The piston of a double-acting air cylinder: bore 315 mm, aluminium, up to 10 bar on either side, so 78 kN. Iron or steel must never touch the bore. Datum is the underside of the hub, which also lands on the cylinder's base.

The rod has a 31.95 mm seat above a shoulder of 39.9 mm; the shoulder bears on the datum face. An M30 x 2 nut, 46 mm across flats, clamps from above with its seat at z 58. An O-ring 31.5 x 3 seals on the rod's seat.

Three plastic rings, 10 mm wide and 1.6 mm thick, run on the bore. An O-ring 303 x 5 presses the middle one outward. At the top of the stroke the cover's rim stands at z 72.

Service is outdoors, down to -20 °C. Build rate: 300 a year.

Cast iron is stiff, cheap to cast and easy to turn, and the plastic rings keep it off the bore. The piston is sand cast; bore and grooves are turned in one chucking, so that they run true.

The rim is 314 mm across and spans z 20 to 68, which leaves 4 mm under the cover. Its three grooves are 10.2 mm wide at a pitch of 15 mm. They leave 0.2 mm under each ring, as the aluminium barrel shrinks more than the iron in frost. The middle groove has a second one in its floor for the 5 mm O-ring.

The web is dished: 38 mm thick at the hub, where bending is greatest, and 16 mm at the rim.

The hub's 32 mm bore has only a 0.5 mm chamfer, to save bearing area. The rod's shoulder presses on 395 mm²: 78,000 / 395 = 197 MPa, in compression. A groove half-way up the hub holds the small O-ring.

The model, in CadQuery:

```python
"""Piston."""

import cadquery as cq

BORE = 315
GLAND = {2.5: (1.95, 3.3), 3: (2.4, 3.8), 3.5: (2.8, 4.7), 5: (4.1, 5.9)}  # O-ring grooves by cord: depth, width
PISTON_D, PISTON_RIM_Z, PISTON_RIM_BORE, PISTON_WEB_Z = 314, (20, 68), 280, (36, 52)
PISTON_HUB_D, PISTON_HUB_H, PISTON_BORE, RING_GROOVE_W = 80, 58, 32, 10.2
RING_T = 1.6
RING_PITCH = 15
RING_PLAY = 0.4  # under the rings, as the barrel shrinks more than the piston in frost
RING_Z = [sum(PISTON_RIM_Z) / 2 + n * RING_PITCH for n in (-1, 0, 1)]
RING_BORE = BORE - 2 * RING_T
RING_SEAT_D = RING_BORE - RING_PLAY


def ring(bore, outside, height, z=0):
    return cq.Workplane("XY", origin=(0, 0, z)).circle(outside / 2).circle(bore / 2).extrude(height)


def seal_groove(r, z, cord, inward=True):
    """An O-ring's groove from z upward, in the round face of radius r."""
    depth, width = GLAND[cord]
    return ring(2 * (r - depth), 2 * r + 2, width, z) if inward else ring(2 * r - 2, 2 * (r + depth), width, z)


def piston_casting():
    hub, rim, r = PISTON_HUB_D / 2, PISTON_RIM_BORE / 2, PISTON_D / 2
    (low, high), (under, over) = PISTON_RIM_Z, PISTON_WEB_Z
    outline = [(0, 0), (hub, 0), (hub, low - 2), (hub + 5, low - 2), (rim, under), (rim + 3, low), (r - 1, low), (r, low + 1), (r, high - 1), (r - 1, high), (rim + 3, high), (rim, over),
               (hub, PISTON_HUB_H - 2), (hub - 2, PISTON_HUB_H), (0, PISTON_HUB_H)]
    return (
        cq.Workplane("XZ")
        .polyline(outline)
        .close()
        .revolve(360, (0, 0), (0, 1))
        .edges("%CIRCLE")
        .filter(lambda e: abs(e.radius() - rim) < 0.01)
        .fillet(6)
    )


piston = (
    piston_casting()
    .faces("<Z")
    .workplane(origin=(0, 0, 0))
    .cskHole(PISTON_BORE, PISTON_BORE + 1, 90)
    .cut(seal_groove(PISTON_BORE / 2, PISTON_HUB_H / 2, 3, inward=False))
)
for z in RING_Z:
    piston = piston.cut(ring(RING_SEAT_D, BORE, RING_GROOVE_W, z - RING_GROOVE_W / 2))
piston = piston.cut(seal_groove(RING_BORE / 2, RING_Z[1] - GLAND[5][1] / 2, 5))

result = piston
```
